A robot's bridge runs on two parallel slides. Your part joins the bridge to the right-hand one. The datum is the middle of that slide block's top face: x right, y away from the player, z up.

- The block is 32 mm wide and 58.8 mm long in y. It has four M3 threads, 4 mm deep, on a 25 mm square.
- The bridge is a steel rail, 15 mm wide and 10 mm high. It comes in from the left along y = 27 and ends at x = 75. Its underside lies at z = 10. M3 holes for heads sunk 4.5 mm are at x = 15 and 55.
- A belt idler on an M3 axle stands at (55, 55), the belt's middle at z = 21.75. It has to shift 3 mm either way in x to tension the belt, whose two runs together pull it left with up to 92 N.

The two slides may be up to 1 mm out in spacing. Post tops pass 8 mm below the block's top face level. The carriage brings 12 N. Two a year.

The rail's underside lies 10 mm above the block, so a flat 10 mm plate does the whole job. I choose aluminium because the rail's screws need threads in it. An M3 x 12 screw goes 6.5 mm deep, over twice its diameter.

The outline is 95 x 98 mm with 3 mm corners. It takes in the block, the rail's end and the idler.

The four block holes are slots that allow 1 mm either way in x. The block sits where its own slide wants it, and is then tightened. The slots are counterbored 3.5 mm deep, so an M3 x 10 screw enters the block by 3.5 mm and doesn't bottom in its 4 mm thread.

The idler's axle stands in a slot with 3 mm of shift to each side, along the belt. Its nut is underneath, within the 8 mm above the posts. Slots, counterbores and threads at two a year suit a small mill, in two set-ups.

The model, in FreeCAD:

```python
"""Right plate."""

import FreeCAD as App
import Part
from FreeCAD import Vector

RAIL_PITCH = 40
RAIL_END = 5
BLOCK_HOLES = 25
RAIL_X = (-347, 275)
BRIDGE_Y = 160  # middle of the Y blocks
PLATE_T = 10
X_MOTOR_Y = 215
X_RAIL_Y = 187
X_RAIL_FROM = -395
X_RAIL_HOLES = [X_RAIL_FROM + RAIL_END + k * RAIL_PITCH for k in range(19)]
X_IDLER_X = 330
RIGHT_OUTLINE = [(255, 130, 3), (350, 130, 3), (350, 228, 3), (255, 228, 3)]
FLOAT_SLOT, TENSION_SLOT, HEAD_SINK = 2, 6, 3.5  # side setting of the right foot; take-up of an idler
M3_CLEAR = 3.4
M3_HEAD = 6.5


def square_of(side, x=0, y=0):
    return [(x + a * side / 2, y + b * side / 2) for a, b in ((-1, -1), (1, -1), (1, 1), (-1, 1))]


RIGHT_M3 = [(x, X_RAIL_Y) for x in X_RAIL_HOLES[-2:]]


def outline(points, height):
    """A plate from corners (x, y, radius)."""
    corners = [Vector(x, y, 0) for x, y, radius in points]
    solid = Part.Face(Part.makePolygon(corners + corners[:1])).extrude(Vector(0, 0, height))
    for x, y, radius in points:
        if radius:
            middle = Vector(x, y, height / 2)
            solid = solid.makeFillet(radius, [e for e in solid.Edges if e.CenterOfMass.isEqual(middle, 1e-4)])
    return solid


def slot(travel, width, x, y, z, height):
    """A slot along X, its end centres travel apart, from z up."""
    a, r = travel / 2, width / 2
    wire = Part.Wire([
        Part.LineSegment(Vector(x - a, y - r, z), Vector(x + a, y - r, z)).toShape(),
        Part.Arc(Vector(x + a, y - r, z), Vector(x + a + r, y, z), Vector(x + a, y + r, z)).toShape(),
        Part.LineSegment(Vector(x + a, y + r, z), Vector(x - a, y + r, z)).toShape(),
        Part.Arc(Vector(x - a, y + r, z), Vector(x - a - r, y, z), Vector(x - a, y - r, z)).toShape(),
    ])
    return Part.Face(wire).extrude(Vector(0, 0, height))


plate = outline(RIGHT_OUTLINE, PLATE_T).translated(Vector(-RAIL_X[1], -BRIDGE_Y, 0))

for x, y in square_of(BLOCK_HOLES):
    plate = plate.cut(slot(FLOAT_SLOT, M3_CLEAR, x, y, 0, PLATE_T))
    plate = plate.cut(slot(FLOAT_SLOT, M3_HEAD, x, y, PLATE_T - HEAD_SINK, HEAD_SINK))
plate = plate.cut(slot(TENSION_SLOT, M3_CLEAR, X_IDLER_X - RAIL_X[1], X_MOTOR_Y - BRIDGE_Y, 0, PLATE_T))

for x, y in RIGHT_M3:
    plate = plate.cut(Part.makeCylinder(3 / 2, PLATE_T, Vector(x - RAIL_X[1], y - BRIDGE_Y, 0)))

result = plate
Part.show(result)
```
